The navigation controller of a driverless truck sits on a shelf behind the nose hood. When the hood is off, tools and knees can hit it. It needs a guard, 400 a year.

Take x back from the truck's nose, y from its centre line, z from the floor. The controller fills x 75–185, y −240 to −10 and z 1,035–1,090, with plugs standing up from its top to about z 1,150. Fitters must reach and read those plugs with the guard in place. Two upright walls stand either side, their outer faces at y ±271 and their nose edges at x 66. Each has M5 threads at x 100 and 168, both at z 1,219. The hood's own screws stay in the walls' outer faces while it is off, with heads 9.5 across; the nearest are at x 78, z 1,247, at x 98, z 1,187 and at x 138, z 1,240. The guard should take a 200 N push at the middle of any member, and come off quickly when the controller is changed.

The walls' threads go right through, but a driver reaches them best from outside, so the guard is a U that wraps round them: 5 mm S235, laser-cut and bent twice, with its wings lying on the outer faces. Four M5 screws release it.

The walls measure 542 over their outer faces. In a U of just that width inside, with paint and the tolerances of bending and welding, many guards would jam on the walls' edges. So the U is 544 inside, 1 mm of play a side. The screws then draw the arms in; mild steel can take a slight set there at the first fitting without harm.

The front is a frame, not a sheet. A window 444 × 129 leaves the plugs open to hand and eye. The lower rail, z 1,047 to 1,076, stands right in front of the controller's body, and the upper one ties the wings together. Both are 29 high. With 200 N at the middle of a rail, taken as simply supported, the moment is 200 × 444/4 = 22 N m. Over 121 mm³ that is 184 MPa, under the 235 yield. A 3 mm sheet would see over 500.

Behind the front bend each wing is cut down to a 29 mm arm at the height of its screws, which keeps it clear of the hood's screws. The front face is at x 54, so 16 mm stays free between the sheet and the controller.

The part in build123d (millimetres):

```python
"""Controller guard."""

from functools import cache
from build123d import *

CLEAR = {3: 3.4, 4: 4.5, 5: 5.5, 6: 6.6, 8: 9, 10: 11, 12: 13.5, 16: 17.5}
MAST_Y = 260
WALL_T = 6
BAY_Y = MAST_Y + WALL_T
BAY_T = 5
BLUE_X, BLUE_Z, BLUE_T, BLUE_BAR, BLUE_END, BLUE_SCREWS = 54, (1047, 1234), 5, 29, 185, [(100, 1219), (168, 1219)]
BLUE_PLAY = 1  # on each side of the bay, for paint and tolerances; the screws draw the arms in
CUT = Mode.SUBTRACT
SIDE_VIEW, END_VIEW = Plane.XZ, Plane.YZ  # sketches in (x, z), rising toward -Y; in (y, z), rising toward +X


def outline(corners):
    """A sketch through corners (u, v) or (u, v, radius)."""
    with BuildSketch() as sketch:
        Polygon(*[c[:2] for c in corners], align=None)
        for corner in corners:
            if len(corner) > 2:
                fillet(sketch.vertices().sort_by_distance((*corner[:2], 0))[0], corner[2])
    return sketch.sketch


def oblong(w, h, r=0, at=(0, 0)):
    with BuildSketch() as sketch:
        with Locations(at):
            RectangleRounded(w, h, r) if r else Rectangle(w, h)
    return sketch.sketch


def folded(path, t, r):
    """Section of bent sheet: one face follows the path, the metal lies to its left, inside radius r."""
    points = [Vector(*p) for p in path]
    ways = [(b - a).normalized() for a, b in zip(points, points[1:])]
    face, back = [], []
    for p, a, b in zip(points, ways[:1] + ways, ways + ways[-1:]):
        q = p + Vector(-a.Y - b.Y, a.X + b.X) * (t / (1 + a.dot(b)))
        turn = a.cross(b).Z
        face.append((p.X, p.Y, r + t * (turn > 0)) if abs(turn) > 1e-9 else (p.X, p.Y))
        back.append((q.X, q.Y, r + t * (turn < 0)) if abs(turn) > 1e-9 else (q.X, q.Y))
    return outline(face + back[::-1])


def pad(sketch, low, high, plane=Plane.XY, mode=Mode.ADD):
    """Extrudes a sketch between two heights over a plane."""
    extrude(plane.offset(low) * sketch, amount=high - low, dir=plane.z_dir, mode=mode)


def boss(d, low, high, spots=((0, 0),), plane=Plane.XY, mode=Mode.ADD):
    with Locations(*[plane.location * Pos(u, v, (low + high) / 2) for u, v in spots]):
        Cylinder(d / 2, abs(high - low), mode=mode)


def bore(d, low, high, spots=((0, 0),), plane=Plane.XY):
    boss(d, low, high, spots, plane, CUT)


@cache
def make_controller_guard():
    (low, high), half = BLUE_Z, BAY_Y + BAY_T + BLUE_PLAY + BLUE_T
    with BuildPart() as guard:
        pad(folded([(BLUE_END, half), (BLUE_X, half), (BLUE_X, -half), (BLUE_END, -half)], BLUE_T, BLUE_T), low, high)
        pad(outline([(BLUE_X + BLUE_BAR, low), (BLUE_END, low), (BLUE_END, high - BLUE_BAR), (BLUE_X + BLUE_BAR, high - BLUE_BAR, 4)]), -half, half,
            SIDE_VIEW, CUT)
        pad(oblong(2 * (half - 55), high - low - 2 * BLUE_BAR, 15, (0, (low + high) / 2)), BLUE_X, BLUE_X + BLUE_T, END_VIEW, CUT)
        bore(CLEAR[5], -half, half, BLUE_SCREWS, SIDE_VIEW)
    return guard.part


result = make_controller_guard()
```
